Cables pass from a round steel column into an electrical box in front of it and another behind it. We need a closed, smooth way across each gap.

The column is 242 outside with a 6 mm wall. From its axis, the front box's wall begins at 195 and the rear one's at 150. Both walls are 2 mm sheet with a 40 mm hole for a sealing grommet, on a level line through the axis. At most three cables share one crossing, 11, 8 and 6 thick. Inside either box up to 60 mm is free. In the column the cables cross from box to box and one turns up to the top, so no more than 10 mm may stand into its bore. Water may splash the outside. The column is coated after all welding. We use 200 a year.

Standard 1 inch pipe fits the job: 33.7 outside, 3.2 wall, S235. Its 27.3 mm bore passes the three cables, and grommets and end bushes for this size can be bought.

Both crossings get the same 90 mm length, so there is one saw setting and nothing to mix up. Each pipe starts 4 mm inside the column's bore, at 111 from the axis, and ends at 201. That is 6 mm past the outer face of the front box's wall, enough for the grommet to seal on. In the rear box, which stands closer, the same pipe reaches in 51 mm and still keeps within the free 60.

The pipe is welded round where it enters the column, and coated with it. The ends are sawn square and dressed by hand, and a push-in bush covers the outer one.

CAD program (CadQuery, mm):

```python
"""Conduit. z runs outward along the pipe from its inner end, which lies 111 from the column's axis."""

import cadquery as cq

CONDUIT_D = 33.7
CONDUIT_WALL = 3.2
CONDUIT_LEN = 90

result = (
    cq.Workplane("XY")
    .circle(CONDUIT_D / 2)
    .circle(CONDUIT_D / 2 - CONDUIT_WALL)
    .extrude(CONDUIT_LEN)
)
```
